Over the coupling between a servo motor and a ball screw there is an open trough, and this part covers it so that fingers and dust stay away from a coupling turning at 3,000 rpm. The trough's rim is flat, 44 mm wide, 2 mm above the screw's axis, and lies between two upright walls 41 mm apart that both rise 22 mm above the axis. Measured from the wall at the screw's end, M3 threads sit in the rim at 22 mm, 18.5 mm either side of the centre. Inside, the coupling sweeps a circle of about 21 mm, and a bearing plate against that wall rises 14.5 mm above the axis, is 29 mm wide and reaches 6.3 mm in. Fitters take the part off to reach the coupling. 1,000 are needed each year.

The two walls already close the ends, so the lid is only a roof with two sides, open at both ends. At 40.8 mm long it drops in with 0.1 mm at each wall along its lower edge, and its top is level with them.

It carries no load and has the same shape every time, which suits an ABS moulding with 2.2 mm walls. All upright faces have 0.7° of draft, and the mould parts at the lower edge. The roof's underside is 19.8 mm above the axis, 5.3 mm clear of the bearing plate.

Each screw sits in a U-shaped recess, 6.6 mm wide and open to the side, so the mould needs no slide. The head rests 10 mm above the rim on a solid column that stands on the housing, so tightening squeezes the column and doesn't bend the roof. The screws go in dry, because thread locker can crack ABS.

CAD program (build123d, mm):

```python
"""Housing lid, the way up it is fitted: x = 0 is the wall at the screw's end, and the screw's axis is at y = 0, z = 33."""

from build123d import *

CLEAR = {2.5: 2.9, 3: 3.4, 4: 4.5}
BLOCK_TOP = 55
HOUSING_L = 50
HOUSING_W = 44
SPLIT_Z = 35
PLATE_T = 9
PLATE_R = 1.5
LID_GAP, LID_WALL, LID_DRAFT = 0.1, 2.2, 0.7
LID_SCREW_X, LID_SCREW_Y, LID_SEAT_Z, LID_NOTCH_W, LID_BOSS_W = 22, 18.5, 45, 6.6, 6.6


def lid_recess(width, z):
    """A drafted U round each of the lid's screws, open to the side, from z upward."""
    with BuildPart() as recess:
        with BuildSketch(Plane.XY.offset(z)):
            with Locations(*[(LID_SCREW_X, s * (LID_SCREW_Y + width)) for s in (-1, 1)]):
                SlotCenterToCenter(2 * width, width, rotation=90)
        extrude(amount=BLOCK_TOP - z + 1, taper=-LID_DRAFT)
    return recess.part


def lid_skin():
    length = HOUSING_L - PLATE_T
    with BuildPart() as skin:
        with BuildSketch(Plane.XY.offset(SPLIT_Z)):
            with Locations((length / 2, 0)):
                Rectangle(length - 2 * LID_GAP, HOUSING_W)
        extrude(amount=BLOCK_TOP - SPLIT_Z, taper=LID_DRAFT)
        fillet(skin.edges().filter_by(Axis.X).group_by(Axis.Z)[-1], PLATE_R)
        add(lid_recess(LID_NOTCH_W, LID_SEAT_Z), mode=Mode.SUBTRACT)
    return skin.part


with BuildPart() as room:
    with BuildSketch(Plane.XY.offset(SPLIT_Z)):
        Rectangle(2 * HOUSING_L, HOUSING_W - 2 * LID_WALL)
    extrude(amount=BLOCK_TOP - SPLIT_Z - LID_WALL, taper=LID_DRAFT)
    fillet(room.edges().filter_by(Axis.X).group_by(Axis.Z)[-1], 0.8)
    add([lid_recess(LID_BOSS_W, SPLIT_Z), lid_recess(LID_NOTCH_W + 2 * LID_WALL, LID_SEAT_Z - LID_WALL)], mode=Mode.SUBTRACT)
with BuildPart() as lid:
    add(lid_skin())
    add(room.part, mode=Mode.SUBTRACT)
    with BuildSketch(Plane.XY.offset(LID_SEAT_Z)):
        with Locations(*[(LID_SCREW_X, s * LID_SCREW_Y) for s in (-1, 1)]):
            Circle(CLEAR[3] / 2)
    extrude(amount=SPLIT_Z - LID_SEAT_Z, taper=-LID_DRAFT, mode=Mode.SUBTRACT)

result = lid.part
```
